- Carries charging current, up to 4 A at 24 V, from a spring leaf outside a nylon block to a ring terminal behind it.
- Datum: the floor of the leaf's channel, which is sunk into the block's outer side, mm, depth counted inward.
- Nylon: a 5.9 hole, from depth 0 to 9.5.
- Leaf: 0.5 thick, 10 wide, 3.4 hole; it must be seated 1.5 above the channel's floor. The channel is 11 wide.
- Terminal: M3 ring, 5.8 across. It must stay at least 5 clear of a metal wall whose rear face is at depth 4.7.
- An M3 × 20 screw and lock nut hold leaf and terminal.
- The joint must stay tight for years, though nylon creeps under load.
- Two per robot: 200 a year.

If the screw squeezed nylon, the joint would loosen as the nylon crept. The sleeve is therefore a solid metal path: leaf, sleeve and terminal are clamped face to face, and the block only locates them.

It is turned from C360 brass, which cuts freely and conducts well, and nickel plated. The head is 10 mm across and 1.5 mm thick, so it supports the leaf's full width, fits the channel and sets the seat's height.

The shank is 6 mm across and knurled, for a press fit in the 5.9 mm hole, with a 0.3 mm chamfer to lead it in. The whole sleeve is 12 mm long. It ends at depth 10.5, 1 mm beyond the nylon, so the terminal bears on brass alone and lies 5.8 mm from the metal wall. The bore is 3.2 mm, a close clearance for the M3 screw.

CAD program (build123d, mm):

```python
"""Contact sleeve. z = 0 is the leaf's seat. Screw and nut clamp leaf, sleeve and ring terminal metal to metal, with no nylon between them."""

from build123d import *

SLEEVE_D = 6
SLEEVE_L = 12
SLEEVE_BORE = 3.2
SLEEVE_HEAD = (10, 1.5)
SLEEVE_CHAMFER = 0.3


def sink(seats, d, depth):
    with Locations(*seats):
        Cylinder(d / 2, depth, align=(Align.CENTER, Align.CENTER, Align.MAX), mode=Mode.SUBTRACT)


def turned(profile):
    """The solid of revolution about z through (radius, z) corners."""
    with BuildPart() as body:
        with BuildSketch(Plane.XZ):
            Polygon(*profile, align=None)
        revolve(axis=Axis.Z)
    return body.part


SLEEVE_PROFILE = [  # lead-in, knurled shank, head
    (SLEEVE_D / 2 - SLEEVE_CHAMFER, -SLEEVE_L), (SLEEVE_D / 2, SLEEVE_CHAMFER - SLEEVE_L), (SLEEVE_D / 2, -SLEEVE_HEAD[1]), (SLEEVE_HEAD[0] / 2, -SLEEVE_HEAD[1]), (SLEEVE_HEAD[0] / 2, 0),
]

with BuildPart() as sleeve:
    add(turned([(0, -SLEEVE_L), *SLEEVE_PROFILE, (0, 0)]))
    sink([Pos()], SLEEVE_BORE, SLEEVE_L)

result = sleeve.part
```
